- Lets the toe of a solid prosthetic foot bend at push-off and spring back.
- Datum: the ankle's axis, x toward the toe; heights from the floor.
- A wooden keel, 40 mm wide, has a flat underside at 21 mm, from x = 48 to its tip at x = 118, where the lower edge is square. The piece fixes there, and the keel is thick enough for 13 mm deep holes.
- Foam is moulded round keel and piece, down to the piece's underside at 17 mm, where a foam sole is glued on as far as x = 162. The moulded foam ends at x = 178, but its underside curves up to the toe, and 17 mm from the floor the foam ends at x = 173. At x = 152 the foam reaches from 7 to 42 mm high, and 35 mm to the narrower side.
- The wearer's 1000 N rolls over the keel's tip. Beyond it the piece only stiffens the foam, and bends at every step for years.
- It must not cut through the foam.
- 200 a year; damp from shoes.

Foam alone would crease at the keel's tip and tear there. A strip of rubber with canvas plies bends with it, and the plies keep it from stretching. It is cut by laser from 4 mm sheet.

It runs from x = 48, the full length of the keel's flat, to x = 158, so 40 mm stands free in the toe and 15 mm of foam remains ahead of its lower edge. The width is the keel's 40 mm, which gives an even bend across the tip. The front end is a half circle of 20 mm radius, because square corners would work their way through the foam. The rear corners have 3 mm.

Five holes of 3.4 mm take 3 mm wood screws: one in the middle at x = 91, and pairs 20 mm apart at 76 and 58. The first screw stands 27 mm behind the keel's tip, so the hole is away from the bend.

The belting bends up round the lower edge of the keel's tip, which is drawn square and would bite into the rubber at every step. The keel's designer is therefore asked to round that edge to 2 mm, across the keel's whole width, and no belting may be screwed on before that is done. The flat then ends at x = 116, still 25 mm ahead of the first screw, so the belting and its holes suit the rounded keel as they are.

CAD program (CadQuery, mm):

```python
"""Toe belting. Here the toe points to -x, and z = 0 is the underside, 17 mm above the floor."""

import cadquery as cq

BELTING_T, BELTING_W, BELTING_X = 4, 40, (-158, -48)
BELTING_SCREWS = [(-91, 0), (-76, -10), (-76, 10), (-58, -10), (-58, 10)]

(toe, back), r = BELTING_X, BELTING_W / 2

belting = (
    cq.Workplane("XY")
    .moveTo(toe + r, r)
    .threePointArc((toe, 0), (toe + r, -r))
    .lineTo(back, -r)
    .lineTo(back, r)
    .close()
    .extrude(BELTING_T)
    .edges("|Z and >X")
    .fillet(3)
    .faces(">Z")
    .workplane(origin=(0, 0, 0))
    .pushPoints(BELTING_SCREWS)
    .hole(2 * 1.7)
)

result = belting
```
